Two circuit boards sit on the back of a classroom robot and need a guard that lets heat out. Measure from midway between the hip roll axes, at the middle of the hip servos from front to back: x sideways (right as seen from behind), z up, y to the rear.

Tabs with outer faces at x ±52.3 offer M2 threads at y 27, z 44.5 and 83.5. The side walls next to them are at x ±53.5 and start at z 34.5, and the deck's top is at z 90. Plugs on the boards end at y 45, and their leads need about 10 more to turn. The main switch at y 34 and the data sockets beside it must be reached from above. An infrared receiver looks straight back at x 30.5, z 71.

On each side a 3.8 mm sleeved cable, with its plugs and a rubber grommet for a 10 mm hole already fitted, leaves at y 40.5, z 62. It must come out without being cut. Build 1,000 a year, with no mould.

The boards set the depth. Plugs and leads need room to y 55, so the back panel stands at y 57, with its inner face at 55.8. The cover carries only itself, so it is 1.21 mm aluminium, laser-cut and bent: facets at 45°, two sides, and a 10 mm lip along the top.

The lip stiffens the upper edge but stops at y 47. In front of it the top stays open for the switch and the data sockets. Seven slots of 26 x 3 mm in the back and four shorter ones in the lip let warm air out. A window of 16 x 9 mm faces the receiver.

Each side has a 10 mm grommet hole with a 4 mm slit to the front edge. The sleeved cable is laid in sideways, so its plugs never have to pass the hole. Two screws a side in 2.4 mm holes hold the cover.

CAD program (CadQuery, mm):

```python
"""Back cover.

Here x runs to the right as seen from behind, y is the brief's z, and z runs to the rear from the back panel's inner face (the brief's y 55.8)."""

import math
import cadquery as cq

COVER = 1.21
RELIEF = 1.5
CORNER = 1.5
M2_WIDE = 2.4
NUT_AT = 7.5
GROMMETS = {"Small grommet": (10, 7, 14), "Grommet": (14, 10, 18), "Large grommet": (16, 12, 21)}  # hole, bore, flange
SERVO_FACE = 19.5
WALL, WALL_BOTTOM, DECK = 53.5, 34.5, 90
COVER_SCREW_Y, COVER_SCREW_Z = SERVO_FACE + NUT_AT, (44.5, 83.5)
COVER_EDGE_Y = 20.3
BACK_Y, BACK_HALF, BACK_FACET, BACK_LIP = 57, 46, 45, 10
BACK_SLOTS = [(-30, 20), (-9, 10), (9, 10), (30, 20)]
VENT, VENT_X, VENT_Z = (26, 3), 20, (55, 63, 71, 79)
REMOTE_WINDOW = (16, 9, 3)  # before the rear receiver, in place of one vent
ARM_GROMMET, ARM_SLIT = (40.5, 62), 4  # in each side of the back cover; the loom is laid in through the slit
BOARD_Z = 60
USER_X = -32
RECEIVER = (5.8, 7, 2.8)
LENS_OFFSET = 1
RECEIVER_NECK = 2
RECEIVER_X = -1.5
RECEIVERS = {"Front receiver": (20.5, 7, 1), "Rear receiver": (17.5, 18, -1)}  # Y of the pads, height of the bent legs, their way along Y
RECEIVER_REACH = RECEIVER_NECK + RECEIVER[1] / 2


def tan(angle):
    return math.tan(math.radians(angle))


def setback(angle, t):
    """From a bend's outside corner to where the flat begins."""
    return 2 * t * tan(abs(angle) / 2)


def pair(x, y):
    return [(-x, y), (x, y)]


def depth(y):
    """The height in this frame of a depth y in the brief."""
    return y - BACK_Y + COVER


top = DECK - COVER - 0.2


def cover_block(inset, radius):
    """The room within the panel, facets and side walls, inset from their outer faces."""
    half = BACK_HALF - inset * tan(BACK_FACET / 2)
    shoulder = COVER - (WALL - BACK_HALF) * tan(BACK_FACET) - inset * tan((90 - BACK_FACET) / 2)
    right = [(half, COVER - inset), (WALL - inset, shoulder), (WALL - inset, depth(COVER_EDGE_Y))]
    return (
        cq.Workplane("XZ", origin=(0, top, 0))
        .polyline(right + [(-x, z) for x, z in reversed(right)])
        .close()
        .extrude(top - WALL_BOTTOM)
        .edges("|Y")
        .edges("not <Z")
        .fillet(radius)
    )


# panel, facets and side walls
back = cover_block(0, 2 * COVER).cut(cover_block(COVER, COVER))

# vents and remote window
lens = (RECEIVER_X - USER_X, BOARD_Z + RECEIVERS["Rear receiver"][0] - RECEIVER_REACH - LENS_OFFSET)
vents = [at for z in VENT_Z for at in pair(VENT_X, z) if at != (VENT_X, lens[1])]
back = back.cut(cq.Workplane("XY").pushPoints(vents).slot2D(*VENT).extrude(2 * COVER))
window_width, window_height, window_corner = REMOTE_WINDOW
back = back.cut(
    cq.Workplane("XY", origin=(lens[0], lens[1], 0))
    .box(window_width, window_height, 4 * COVER)
    .edges("|Z")
    .fillet(window_corner)
)

# cover screws and arm looms, through both side walls
back = back.cut(
    cq.Workplane("YZ")
    .pushPoints([(z, depth(COVER_SCREW_Y)) for z in COVER_SCREW_Z])
    .circle(M2_WIDE / 2)
    .extrude(WALL + 1, both=True)
)
loom = cq.Workplane("YZ", origin=(0, ARM_GROMMET[1], depth(ARM_GROMMET[0])))
back = back.cut(loom.circle(GROMMETS["Small grommet"][0] / 2).extrude(WALL + 1, both=True))
back = back.cut(loom.center(0, -BACK_Y / 2).rect(ARM_SLIT, BACK_Y).extrude(WALL + 1, both=True))

# bend reliefs beside the lip
edge = BACK_HALF - setback(BACK_FACET, COVER)
lip_half = edge - RELIEF - 1
bend = DECK - setback(90, COVER)
back = back.cut(
    cq.Workplane("XY")
    .moveTo(-lip_half - RELIEF, DECK)
    .lineTo(-lip_half - RELIEF, bend)
    .threePointArc((-lip_half - RELIEF / 2, bend - RELIEF / 2), (-lip_half, bend))
    .lineTo(lip_half, bend)
    .threePointArc((lip_half + RELIEF / 2, bend - RELIEF / 2), (lip_half + RELIEF, bend))
    .lineTo(lip_half + RELIEF, DECK)
    .close()
    .extrude(COVER)
)

# lip
diagonal = COVER * math.sqrt(0.5)
lip = (
    cq.Workplane("YZ")
    .moveTo(bend, 0)
    .lineTo(bend, COVER)
    .threePointArc((bend + 2 * diagonal, -COVER + 2 * diagonal), (DECK, -COVER))
    .lineTo(DECK, COVER - BACK_LIP)
    .lineTo(DECK - COVER, COVER - BACK_LIP)
    .lineTo(DECK - COVER, -COVER)
    .threePointArc((bend + diagonal, -COVER + diagonal), (bend, 0))
    .close()
    .extrude(lip_half, both=True)
    .edges("<Z")
    .edges("|Y")
    .fillet(CORNER)
)
for x, length in BACK_SLOTS:
    lip = lip.cut(
        cq.Workplane("XZ", origin=(x, DECK + 1, COVER - BACK_LIP + 3.5))
        .slot2D(length, VENT[1])
        .extrude(COVER + 2)
    )

result = back.union(lip)
```
